- 400 a year, one under each corner upright of a 65 kg benchtop machine.
- It joins the upright to a levelling foot.
- Datum: the upright's axis. The upright is a 40 x 40 mm profile with an M8 thread in its centre, open downward.
- The foot has an M8 stud that reaches 10.5 mm above this part's underside. It must not touch the upright. Its place under the upright is free.
- A 1.5 mm floor sheet lies flat against the underside.
- Load: on an uneven bench two feet may carry everything, 320 N each.
- Dry laboratory.

The upright's only thread is in its centre, so the foot can't go there too. The part has to shift the foot sideways within a 40 mm square.

I mill it from 6061, 40 x 40 x 12 mm, with 1 mm corner radii, then tumble and anodise it. An M8 screw goes up through the centre. Its head is countersunk, because the floor sheet lies flat underneath.

The foot's M8 thread sits 12 mm from the axis in both directions. That leaves 4 mm of metal to the countersink and 4 mm to the outer edges, so moving it either way would thin one of them. At 12 mm thick, the plate lets the stud end 1.5 mm below the upright and gives it 10.5 mm of thread. The load of 320 N passes straight into the profile's end, where a diagonal web stands over the stud.

The model, in CadQuery:

```python
"""Foot plate."""

import cadquery as cq

CLEARANCE = {2: 2.4, 2.5: 2.9, 3: 3.4, 4: 4.5, 5: 5.5, 6: 6.6, 8: 9, 10: 11}

PROFILE = 40
FOOT_PLATE, FOOT_M, FOOT_OFFSET = 12, 8, 12
FOOT_PLATE_SCREW = 8

plate = (
    cq.Workplane("XY")
    .box(PROFILE, PROFILE, FOOT_PLATE, centered=(True, True, False))
    .edges("|Z")
    .fillet(1)
)

# Clearance hole, countersunk from below
plate = (
    plate.faces("<Z")
    .workplane(origin=(0, 0, 0))
    .cskHole(CLEARANCE[FOOT_PLATE_SCREW], 2.24 * FOOT_PLATE_SCREW, 90)
)

# A thread at its major diameter
plate = (
    plate.faces(">Z")
    .workplane(origin=(FOOT_OFFSET, FOOT_OFFSET, 0))
    .hole(FOOT_M)
)

result = plate
```
